A small standing robot has two magnets in its foot, 4 mm across and with unlike poles up, centred 9.4 mm to either side of the neck's axis; this part joins their upper faces magnetically, holds down a 5 × 11 mm foam pad between them that pushes up with about 2 N, and adds weight towards the heel, because the head pulls the robot over its toe 6.6 mm ahead of the axis. It drops over two pegs, 1.9 mm across, 3.3 mm behind the axis and 8 mm to either side. Measured from the magnets' upper faces and the axis, it has 2.6 mm of height, 6.5 mm to the rear, 4 mm to the front and 12.5 mm to either side; the robot lives indoors and in pockets, and 50,000 are made a year.

Magnetic return and weight both ask for steel, and a flat plate of DC01 gives both from one stamping.

The plate is 24 × 9 × 2 mm. Its length covers both magnets completely. It reaches only 2.6 mm ahead of the axis, just past the magnets and the foam, but 6.4 mm behind, so its 3.2 g act about 8.5 mm behind the toe.

The thinnest section for the flux is beside a peg hole: (9 − 2.1) × 2 = 13.8 mm². A magnet's 12.6 mm² at no more than 1.2 T would bring it to 1.1 T, below saturation.

Two 2.1 mm holes drop over the pegs, which only locate the plate; the magnets hold it down against the foam without any screw. The 2 mm thickness leaves 0.6 mm above for padding. Corners of 1.5 mm follow the rounded foot. After blanking it is tumbled to remove burrs and zinc plated against damp pockets.

The part in CadQuery (millimetres):

```python
"""Keeper. It closes the flux between the foot's two magnets, and reaches back into the heel."""

import cadquery as cq

KEEPER_X, KEEPER_W, KEEPER_T, KEEPER_PEG, KEEPER_PEG_D = (-6.4, 2.6), 24, 2, (-3.3, 8), 2


def both(u, v):
    """A place and its twin across the robot's middle."""
    return [(u, v), (u, -v)]


keeper = (
    cq.Workplane("XY")
    .center(sum(KEEPER_X) / 2, 0)
    .rect(KEEPER_X[1] - KEEPER_X[0], KEEPER_W)
    .extrude(KEEPER_T)
    .edges("|Z")
    .fillet(1.5)
)
pegs = (
    cq.Workplane("XY")
    .pushPoints(both(*KEEPER_PEG))
    .circle(KEEPER_PEG_D / 2 + 0.05)
    .extrude(KEEPER_T)
)

result = keeper.cut(pegs)
```
